- A reduction wheel in an 8 mm thick servo, fixed to a pinion and turning with it.
- Driver: steel pinion, 7 teeth, module 0.3, 20 degrees, shift +0.6, tip 2.94 mm, at 4.3 mm centres. Required ratio 22:7.
- Seat: the pinion's stub, 1.6 mm long, carries 8 tooth stumps 2.6 mm across their tips (up to 0.02 under) and 2.04 mm at their roots. It ends in a 0.05 mm chamfer. An R0.1 fillet joins it to a shoulder 3.28 mm across.
- The wheel must sit flat on that shoulder.
- Room: case walls 7.2 mm apart; a shaft of 1.0 mm radius drops past, 4.5 mm from the wheel's axis.
- Stall: 0.125 N m, about 38 N along the pitch line. Greased.
- Centre distances scatter a little, and the mesh must not bind.

Twenty-two teeth follow from the ratio. The pinion's positive shift and the 4.3 mm centres then give the wheel a shift of about −0.76. Its tip circle of 6.72 mm clears the walls by 0.24 mm a side and the passing shaft by 0.14 mm.

It is turned and hobbed from 16MnCr5 and case-hardened, to run against a steel pinion. The face uses the stub's full 1.6 mm.

The hole is drilled 2.3 mm, outside the fillets at the stumps' roots, then broached with eight grooves. These are 0.01 mm tight on a full-size stump's tip, while the flanks carry the torque. A stub at its lower limit would be loose, so retaining compound goes in as well.

A 2.8 mm countersink faces the shoulder. Without it the wheel would ride on the R0.1 fillet and sit crooked. It also guides the wheel on. The teeth are thinned by 0.02 mm, so that scatter in the centres does not jam them.

The model, in CadQuery:

```python
"""Fourth wheel."""

import math
import cadquery as cq

MODULE = 0.3
WHEEL_BACKLASH = (0.05, 0.03, 0.03, 0.02, 0.015)  # off the wheels and the output gear: most in the fast meshes, whose play hardly reaches the output
# each gear: teeth, shift, tip_d, angle
FAST_PINION, SLOW_PINION, LAST_PINION = (7, 0.45, 2.87, 25), (7, 0.6, 2.94, 20), (8, 0.65, 3.28, 20)
PINIONS = [FAST_PINION, FAST_PINION, SLOW_PINION, SLOW_PINION, LAST_PINION]
WHEEL_TEETH, WHEEL_DS, FACES = (23, 23, 22, 22, 22), (6.88, 6.76, 6.72, 6.72, 6.82), (0.5, 0.5, 0.7, 1.6, 2.6)
OUTPUT_Y, MOTOR_CENTRES, PIN_CENTRES, OUTPUT_CENTRES = 5.85, 4.35, 4.3, 4.5
REAR_PIN_Y = OUTPUT_Y - OUTPUT_CENTRES
FRONT_PIN_Y = REAR_PIN_Y - PIN_CENTRES
MOTOR_Y = FRONT_PIN_Y - MOTOR_CENTRES
AXES_Y = [MOTOR_Y, FRONT_PIN_Y, REAR_PIN_Y, FRONT_PIN_Y, REAR_PIN_Y, OUTPUT_Y]
STUB_DS, WHEEL_BORES, STUB_PRESS = (2.2, 2.3, 2.3, 2.6), (1.95, 2, 2, 2.3), 0.01
STUB_FILLET_R = 0.1  # the turning tool leaves it under each pinion's shoulder
WHEEL_CSK_DS = [stub_d + 2 * STUB_FILLET_R for stub_d in STUB_DS]  # the countersink clears that fillet, so the wheel seats flat on the shoulder


def involute(angle):
    return math.tan(angle) - angle


def wheel_gear(mesh):
    """The wheel of a mesh, with the profile shift that closes it on its pinion at their centre distance."""
    pinion_teeth, pinion_shift, _, pinion_angle = PINIONS[mesh]
    centres = abs(AXES_Y[mesh + 1] - AXES_Y[mesh])
    angle, teeth = math.radians(pinion_angle), pinion_teeth + WHEEL_TEETH[mesh]
    working = math.acos(MODULE * teeth / 2 * math.cos(angle) / centres)
    shifts = (involute(working) - involute(angle)) * teeth / (2 * math.tan(angle))
    return WHEEL_TEETH[mesh], round(shifts - pinion_shift, 3), WHEEL_DS[mesh], pinion_angle


def gear_outline(gear, thinning):
    """Involute teeth, the first on +x; each flank is two arcs through five points of the involute."""
    teeth, shift, tip_d, angle = gear
    angle = math.radians(angle)
    pitch_r = MODULE * teeth / 2
    base_r, root_r, tip_r = pitch_r * math.cos(angle), pitch_r - MODULE * (1.25 - shift), tip_d / 2
    thickness = MODULE * (math.pi / 2 + 2 * shift * math.tan(angle)) - thinning
    root_half = thickness / (2 * pitch_r) + involute(angle)

    def polar(r, turn):
        return r * math.cos(turn), r * math.sin(turn)

    def flank(share, side, middle):
        pressure = math.atan(share * math.sqrt((tip_r / base_r) ** 2 - 1))
        return polar(base_r / math.cos(pressure), middle + side * (root_half - involute(pressure)))

    pitch = 2 * math.pi / teeth
    outline = cq.Workplane("XY").moveTo(*polar(root_r, -root_half))
    for i in range(teeth):
        middle = i * pitch
        outline = (
            outline.lineTo(*flank(0, -1, middle))
            .threePointArc(flank(0.4, -1, middle), flank(0.6, -1, middle))
            .threePointArc(flank(0.8, -1, middle), flank(1, -1, middle))
            .threePointArc(polar(tip_r, middle), flank(1, 1, middle))
            .threePointArc(flank(0.8, 1, middle), flank(0.6, 1, middle))
            .threePointArc(flank(0.4, 1, middle), flank(0, 1, middle))
            .lineTo(*polar(root_r, middle + root_half))
            .threePointArc(polar(root_r, middle + pitch / 2), polar(root_r, middle + pitch - root_half))
        )
    return outline.close()


def wheel_hole(stage):
    """The drilled bore, with a broached groove for each tooth stump: tight on its tip, and as wide as a tooth without backlash."""
    teeth, shift, _, angle = PINIONS[stage + 1]
    stumps = (teeth, shift, STUB_DS[stage] - STUB_PRESS, angle)
    bore = cq.Workplane("XY").circle(WHEEL_BORES[stage] / 2).extrude(FACES[stage])
    return gear_outline(stumps, 0).extrude(FACES[stage]).union(bore)


stage = 3

csk_r = WHEEL_CSK_DS[stage] / 2
countersink = cq.Solid.makeCone(0, csk_r, csk_r, pnt=cq.Vector(0, 0, FACES[stage] - csk_r))

result = (
    gear_outline(wheel_gear(stage), WHEEL_BACKLASH[stage])
    .extrude(FACES[stage])
    .cut(wheel_hole(stage))
    .cut(cq.Workplane(obj=countersink))
)
```
